- Holds a row of cables and hoses where they pass into a flexible conduit, so that no connector takes their pull. One sits at each end of a loop that follows 400 mm of travel at 250 mm/s.
- Datum: midway between two M4 fixing points 40 mm apart, on the mounting face. x runs through the points, y across them, z out of the face.
- The mounting face is 20 mm wide in y at one end of the loop.
- Lines, parallel to z in the plane y = 20: diameter 5 at x = 50, 6 at 59, 6 at 69, 8 at 79, 3 at 88, 3 at 95.
- Conduit: diameter 21, at x = 72, gripped from z = 40 to 52.
- A separate bar closes on the plane y = 20, with 3.4 mm holes at (x, z) = (42, 6), (102, 6), (56.5, 46) and (87.5, 46).
- Hoses must not be crushed. Ten a year.

Six lines and a conduit have to be gripped at two heights, off to one side of the fixing points. That makes an awkward shape for milling, but printing it in PA12 powder takes no tool.

A 7 mm foot carries the two M4 holes and runs on into the jaw. The jaw is 14 mm thick and ends on the plane y = 20, so each line lies half in this piece and half in the bar, and can be laid in sideways with its plug on. The eyes are 0.4 mm smaller than their lines, enough to grip without closing a hose, and their mouths flare by 1 mm so that a moving line doesn't bend over an edge.

Between the row and the conduit's cradle only a 3 mm spine remains. This leaves 28 mm of open height in which the lines gather. The bar's tapping screws get 2.3 mm pilot holes, 8 mm deep.

The part in CadQuery (millimetres):

```python
"""Cable comb."""

import cadquery as cq

CLEAR = {3: 3.4, 4: 4.5, 5: 5.5, 6: 6.6, 10: 11}
PROFILE = 20
HALF = PROFILE / 2
MOUNT_Y = 20
CASE_PILOT_D = 2.3
COMB_T = 7
COMB_H = 12
COMB_ROW = 20
LINES = {"signal": (50, 5, -3, -3.5), "vacuum": (59, 6, -4.5, 2.5), "air": (69, 6, 1, 5), "lift motor": (79, 8, 3.5, -2), "lift sensor": (88, 3, 6, 3.5), "lift end": (95, 3, -0.5, -7)}
EYE_SQUEEZE = 0.4
EYE_FLARE = 1
JAW_T = 14
JAW_SPINE = 3
JAW_EDGE = 5
JAW_ENDS = (37, 107)
CONDUIT_D, CONDUIT_X, CONDUIT_Z = 21, sum(JAW_ENDS) / 2, 40  # slit corrugated conduit, 420 long; the ends of the travel need 290
CRADLE_W = CONDUIT_D + 4 * JAW_EDGE
JAW_SCREWS = [(CONDUIT_X + side * (width / 2 - JAW_EDGE), z + COMB_H / 2) for width, z in ((JAW_ENDS[1] - JAW_ENDS[0], 0), (CRADLE_W, CONDUIT_Z)) for side in (-1, 1)]


def eye(d):
    """A way through a comb, from z = 0 down, that grips its line and is flared at both mouths."""
    r = (d - EYE_SQUEEZE) / 2
    return (
        cq.Workplane("XZ")
        .polyline([
            (0, 0),
            (r + EYE_FLARE, 0),
            (r, -EYE_FLARE),
            (r, EYE_FLARE - COMB_H),
            (r + EYE_FLARE, -COMB_H),
            (0, -COMB_H),
        ])
        .close()
        .revolve(360, (0, 0, 0), (0, 1, 0))
    )


def comb_jaw():
    """Half of a comb's clamp: a row of eyes for the lines, and a cradle for the conduit that they run on in."""
    right = [((JAW_ENDS[1] - JAW_ENDS[0]) / 2, z) for z in (0, COMB_H)] + [(CRADLE_W / 2, CONDUIT_Z + z) for z in (0, COMB_H)]
    jaw = (
        cq.Workplane("XZ", origin=(CONDUIT_X, COMB_ROW, 0))
        .polyline(right + [(-x, z) for x, z in right[::-1]])
        .close()
        .extrude(JAW_T)
    )
    gap = (
        cq.Workplane("XY", origin=(CONDUIT_X, COMB_ROW, COMB_H))
        .box(JAW_ENDS[1], 2 * (JAW_T - JAW_SPINE), CONDUIT_Z - COMB_H, centered=(True, True, False))
    )
    return jaw.cut(gap)


first, last = JAW_ENDS
comb = (
    cq.Workplane("XY")
    .polyline([(-MOUNT_Y - COMB_H / 2, -HALF), (first + HALF, -HALF), (last, HALF), (-MOUNT_Y - COMB_H / 2, HALF)])
    .close()
    .pushPoints([(-MOUNT_Y, 0), (MOUNT_Y, 0)])
    .circle(CLEAR[4] / 2)
    .extrude(COMB_T)
    .union(comb_jaw())
)

for x, d, z in [(x, d, 0) for x, d, *_ in LINES.values()] + [(CONDUIT_X, CONDUIT_D, CONDUIT_Z)]:
    comb = comb.cut(eye(d).translate((x, COMB_ROW, z + COMB_H)))

screws = (
    cq.Workplane("XZ", origin=(0, COMB_ROW, 0))
    .pushPoints(JAW_SCREWS)
    .circle(CASE_PILOT_D / 2)
    .extrude(JAW_T - 2 * JAW_SPINE)
)

result = comb.cut(screws)
```
